The front end of a toy car has an opening that needs filling with something that looks like a dark headlamp. There is no light behind it.

Distances run forward from the front axle's line; the opening is centred on it.

- Opening: a stretched hexagon, 15 mm wide between its side points and 10 mm high, with 4 mm flats above and below, made 0.15 mm larger all round.
- The wall round it lies between 31.1 and 32.5 mm. Above the opening the nose slopes back at 36° from upright, inside as well as outside; 5.9 mm above the centre its inside is at 30.1 mm. To each side it slopes back at 40°, from 8 mm off the centre outside and from 7.5 mm inside.
- The opening is shared by two half shells, so the piece can be laid in before they close. Glue is allowed.
- A child must not be able to pull it out, and it should stand no more than 3 mm proud.
- Knocks against furniture.
- 100,000 a year.

Since the shells close round the piece, a flange behind the wall can hold it against any pull. A knock drives it inward, and there only the glue holds it: a gap-filling glue must run along the whole edge of the opening in the lower shell, and a push on the first mouldings must show that it holds. The flange is 0.9 mm wider than the hexagon all round and 1.2 mm thick.

Its front lies at 29.65 mm, 1.45 mm behind the wall, and the hexagon runs back to meet it. Nearly 1 mm, with the front at 30.15 mm, would still be too close: the sloping inside of the nose has come back to 30.13 mm at the flange's upper edge and to 29.96 mm at its side points, so the flange would foul by 0.02 mm above and by 0.19 mm at each side. At 29.65 mm it has 0.48 mm of room above and 0.3 mm at the side points.

The face stands 0.6 mm proud of the nose, with a round 4.8 mm bump on it that reads as a bulb and adds 1.1 mm. The back is cored out to leave about 1.3 mm in face and sides, so the flat of the face does not sink. Behind the bump it would be 2.4 mm, and a dimple could show there; a recess 2.5 mm across and 1 mm deep in the floor of the core brings that down to 1.4 mm. Dark ABS matches the shells for gluing, and injection moulding gives the finished surface directly.

The part in CadQuery (millimetres):

```python
"""Nose lens. Z runs forward from the front axle's line, X across the car and Y up."""

import math
import cadquery as cq

WALL = 1.4
RIB_DRAFT = 0.6
NOSE_TIP = 32.5
SNOUT_W, SNOUT_H = 7.5, 5


def tan(a):
    return math.tan(math.radians(a))


LENS_FLANGE = NOSE_TIP - WALL - 1.45         # clears the sloping inside of the nose


def pad(grow, tip, root, draft=RIB_DRAFT):
    """A flat-sided pad or pocket along Z: the outline at its tip, growing toward its root."""
    return (
        cq.Workplane("XY", origin=(0, 0, root))
        .polyline([(SNOUT_W, 0), (2, SNOUT_H), (-2, SNOUT_H), (-SNOUT_W, 0), (-2, -SNOUT_H), (2, -SNOUT_H)])
        .close()
        .offset2D(grow + abs(root - tip) * tan(draft), "intersection")
        .extrude(tip - root, taper=draft)
    )


def turned(profile):
    """A solid of revolution from (radius, place along the axis)."""
    return cq.Workplane("XZ").polyline(profile).close().revolve(360, (0, 0, 0), (0, 1, 0))


def snout(root):
    """The stretched hexagon that shows in the car's nose, along Z."""
    return pad(0, NOSE_TIP + 0.6, root)


lens = (
    snout(LENS_FLANGE)
    .union(pad(0.9, LENS_FLANGE - 1.2, LENS_FLANGE))
    .cut(pad(-1.3, NOSE_TIP - 0.7, LENS_FLANGE - 2))
    .union(turned([(0, NOSE_TIP), (2.4, NOSE_TIP), (2.3, NOSE_TIP + 0.9), (1.4, NOSE_TIP + 1.5), (0, NOSE_TIP + 1.7)]))
    .cut(turned([(0, NOSE_TIP - 0.8), (1.26, NOSE_TIP - 0.8), (1.25, NOSE_TIP + 0.3), (0, NOSE_TIP + 0.3)]))      # keeps the bump from sinking
)

result = lens
```
